Rain and dust must not reach the power contacts between a drone's exchangeable battery and its airframe. Design the seal around them.

Everything is centred on the contact block, which measures 44 x 16 mm:
- The battery's lid has a flat seat, 57 x 34 mm, with a square-cornered opening of 44.6 x 16.6 mm for the contacts.
- The airframe's plate above it is flat, with an opening of 45 x 17 mm.
- When the battery is locked, seat and plate are 2.25 mm apart. The lift offers the battery 0.75 mm lower, and must not have to squeeze anything. On its way shut, the lock lifts the battery over a crest, 0.7 mm higher than its locked place.

Once shut, the lock can spare 15 N for the seal. The battery is changed several times a day, and the seal travels with it. One for each of 60 systems a year.

The two faces close from 3 mm to 2.25 mm, so the seal is 3 mm thick: it just touches when the lift has done its work, and the lock alone squeezes it by 25%. On the lock's crest the gap is 1.55 mm and the squeeze 48%. The seal then presses harder than once shut, but only for a moment, and soft sponge springs back from it.

Soft sponge follows so small a movement with little force. I take a closed-cell EPDM foam of about 15 kPa at that squeeze; open cells would soak up the rain. The frame is 5 mm wide and has an area of about 726 mm2, so it presses back with 726 x 0.015 = 11 N, within the 15 N allowed.

Its inside is 46 x 18 mm, which keeps the foam clear of both openings along their sides. Its 3 mm corners reach up to 0.25 mm over the openings' sharper ones, which does no harm: they still clear the contact block by 0.17 mm. Outside it measures 56 x 28 mm and stays on the lid's seat. It is cut by laser from sheet as one closed ring, because a joint in a strip would be the first place to leak, and glued to the lid.

The model, in build123d:

```python
"""Contact seal."""

from build123d import *

CUT = Mode.SUBTRACT
CONTACT = (44, 16)
CONTACT_SEAL = (5, 3)


def sheet(blank, t, *bores):
    """A flat piece with holes, each kind given as (diameter, places)."""
    with BuildPart() as plate:
        with BuildSketch():
            add(blank)
            for d, places in bores:
                with Locations(*places):
                    Circle(d / 2, mode=CUT)
        extrude(amount=t)
    return plate.part


def panel(x, y, r=0, windows=()):
    """A rectangle between two values on each axis, less windows (middle, size)."""
    with BuildSketch() as blank:
        with Locations((sum(x) / 2, sum(y) / 2)):
            Rectangle(x[1] - x[0], y[1] - y[0])
        if r:
            fillet(blank.vertices(), r)
        for middle, size in windows:
            with Locations(middle):
                RectangleRounded(*size, 3, mode=CUT)
    return blank.sketch


def about(size):
    return -size / 2, size / 2


def border(inside, width, t):
    return sheet(panel(about(inside[0] + 2 * width), about(inside[1] + 2 * width), 5, [((0, 0), inside)]), t)


result = border((CONTACT[0] + 2, CONTACT[1] + 2), *CONTACT_SEAL)
```
